Each end of a ball nut needs a ring that keeps grease in and chips out while a ball screw turns through it at up to 1,000 rpm. The same piece must serve both ends, and must not add noticeable drag.

Take z = 0 at the nut's outer face, running inward:
- Seat in the nut: 63 mm in diameter, 10 mm deep.
- Screw: 50 mm outside, right-hand, lead 10 mm. Its groove has a radius of about 3.3 mm, centred on a 51 mm circle, with its root at 22.3 mm radius.
- The groove's centre crosses z = 0 at angle 0; angles count in the direction in which the groove rises.
- Two M4 set screws come in radially at z = 4, at 66° and 231°. They must hold the ring in step with the groove, and wrong fitting should be impossible.
- Surroundings: lithium grease, fine chips.
- 600 a year.

The ring has to follow the groove without rubbing, so it carries a helical ridge of 2.9 mm radius, which leaves about 0.3 mm all round. The 50.4 mm bore clears the screw's outside by 0.2 mm. Such a gap stops chips better than liquid, but it costs no drag.

Acetal slides well if the screw does touch it, and it turns and threads cleanly from bar. A cutter then trims the ridge where it runs out of each face, as a feather edge would break off.

The outside is 62.9 mm, an easy fit in the seat. Blind holes, 4.2 mm wide and 2 mm deep, take the set screws' tips. They are 165 degrees apart and off the middle of the 10 mm thickness, so they line up in one position only. A 0.6 mm chamfer marks the face that goes in first and clears the seat's corner.

CAD program (CadQuery, mm):

```python
"""Wiper."""

import math

import cadquery as cq

LEAD = 10
PITCH_R = 25.5
WIPER_D = 62.9
WIPER_T = 10
WIPER_BORE_D = 50.4
WIPER_EDGE = 0.6  # on the face that goes in first; clears the seat's corner
RIDGE_R = 2.9  # runs in the screw's groove
TRIM_D, TRIM_DEPTH, TRIM_ANGLES = 6, 1.2, (82, 110)  # blunts the ridge where it runs out of a face
TRIM_R = (WIPER_BORE_D - TRIM_D) / 2 + 0.1
SET_Z = 4
SPOT_D, SPOT_DEPTH, SPOT_ANGLES = 4.2, 2, (66, 231)  # for the set screws' tips; not opposite, so they match only with the ridge in phase


def polar(radius, angle):
    return radius * math.cos(math.radians(angle)), radius * math.sin(math.radians(angle))


def one_turn(section):
    return section.sweep(cq.Wire.makeHelix(LEAD, LEAD, PITCH_R), isFrenet=True)


ridge = one_turn(cq.Workplane("XZ").center(PITCH_R, 0).circle(RIDGE_R))
ridges = cq.Workplane().newObject([ridge.translate((0, 0, turn * LEAD)).val() for turn in (-1, 0, 1)])

wiper = (
    cq.Workplane("XY")
    .circle(WIPER_D / 2)
    .circle(WIPER_BORE_D / 2)
    .extrude(3 * WIPER_T / 2, both=True)
    .union(ridges)
    .intersect(cq.Workplane("XY").circle(WIPER_D).extrude(WIPER_T))
)
wiper = wiper.faces(">Z").edges(cq.selectors.RadiusNthSelector(-1)).chamfer(WIPER_EDGE)

start, end = TRIM_ANGLES
middle = (start + end) / 2
inner, outer = TRIM_R - TRIM_D / 2, TRIM_R + TRIM_D / 2
trim = (
    cq.Workplane("XY")
    .moveTo(*polar(outer, start))
    .threePointArc(polar(outer, middle), polar(outer, end))
    .tangentArcPoint(polar(inner, end), relative=False)
    .threePointArc(polar(inner, middle), polar(inner, start))
    .tangentArcPoint(polar(outer, start), relative=False)
    .close()
    .extrude(-TRIM_DEPTH)
)
wiper = wiper.cut(trim.translate((0, 0, WIPER_T))).cut(trim.rotate((0, 0, 0), (1, 0, 0), 180))

spot = cq.Workplane("YZ", origin=(WIPER_D / 2, 0, SET_Z)).circle(SPOT_D / 2).extrude(-SPOT_DEPTH)
for angle in SPOT_ANGLES:
    wiper = wiper.cut(spot.rotate((0, 0, 0), (0, 0, 1), angle))

result = wiper
```
